The forearm of a 200 kg lifting arm steps down near its outer end. This part is the upright piece of that step. Datum: its upper end, on the underside of a bolted flange 140 × 110 mm.

- Below: a tube of 100 × 60 mm outside section carries on at 45°, in the plane of the 100 mm side. The centre lines cross 246 mm below the datum.
- Two plates stiffen the corner and lie on both broad sides from 114 mm downward.
- A conduit clip, 16 mm long with one M4 screw, sits on a broad side, centred at 98 mm.
- Load: 1.2 kN·m of bending in the plane of the 100 mm side, with 2.5 kN of pull.
- The arm makes 1.5 million lifts in its life.

Bending lies in one plane, so the tube keeps the next piece's 100 × 60 mm section with its deep side in that plane. With a 5 mm wall the section modulus is about 36,000 mm³: 1.2 kN·m gives 33 MPa, and the pull adds 2. That is low enough for welded joints under repeated load.

It is S355 hollow section, sawn square at the top and mitred at the bottom. The 45° turn is shared equally, so the mitre is 22.5° and both tubes show the same outline at the joint. On the centre line the tube is 246 mm long.

The only other work is one M4 thread straight into the wall for the conduit clip. At 98 mm the clip ends 8 mm above the stiffening plates. These are 6 mm thick, so their weld reaches up 6 mm at most, and the clip clears it by 2 mm.

The model, in FreeCAD:

```python
"""Crank tube. It is drawn lying along X: x = 0 is its upper end, the datum, and X points down."""

from math import radians, tan

import FreeCAD as App
import Part
from FreeCAD import Vector

PLATE_T = 20
ELBOW_NECK = 15
HUB_T = 20
FORE_H, FORE_W, FORE_WALL = 100, 60, 5
CRANK_DROP = 426
KNEE = 90
CRANK_CLIP = 98
FORE_Z = ELBOW_NECK + HUB_T + PLATE_T + FORE_H / 2
CRANK_Z = FORE_Z - FORE_H / 2 - 2 * PLATE_T
CRANK_TUBE_L = CRANK_Z - (FORE_Z - CRANK_DROP) - KNEE
KNEE_MITRE = 22.5


def rounded_bar(w, h, r, x0, x1):
    """Solid bar along X, w along Y and h along Z, with its long edges rounded."""
    bar = Part.makeBox(x1 - x0, w, h, Vector(x0, -w / 2, -h / 2))
    return bar.makeFillet(r, [e for e in bar.Edges if e.BoundBox.XLength > 1])


def box_tube(w, h, wall, x0, x1, start=0.0, end=0.0, corner=None):
    """Hollow section along X, w along Y and h along Z, with its ends mitred by these angles."""
    r = corner or 2 * wall
    outer = rounded_bar(w, h, r, x0 - w, x1 + w)
    inner = rounded_bar(w - 2 * wall, h - 2 * wall, r - wall, x0 - w, x1 + w)
    a, b = w * tan(radians(start)), w * tan(radians(end))
    side = Part.makePolygon([
        Vector(x0 - a, -w, -h),
        Vector(x1 - b, -w, -h),
        Vector(x1 + b, w, -h),
        Vector(x0 + a, w, -h),
        Vector(x0 - a, -w, -h),
    ])
    mitred = Part.Face(side).extrude(Vector(0, 0, 2 * h))
    return outer.cut(inner).common(mitred)


tube = box_tube(FORE_H, FORE_W, FORE_WALL, 0, CRANK_TUBE_L, end=-KNEE_MITRE)
tube = tube.cut(Part.makeCylinder(4 / 2, FORE_WALL, Vector(CRANK_CLIP, 0, -FORE_W / 2)))

result = tube
Part.show(result)
```
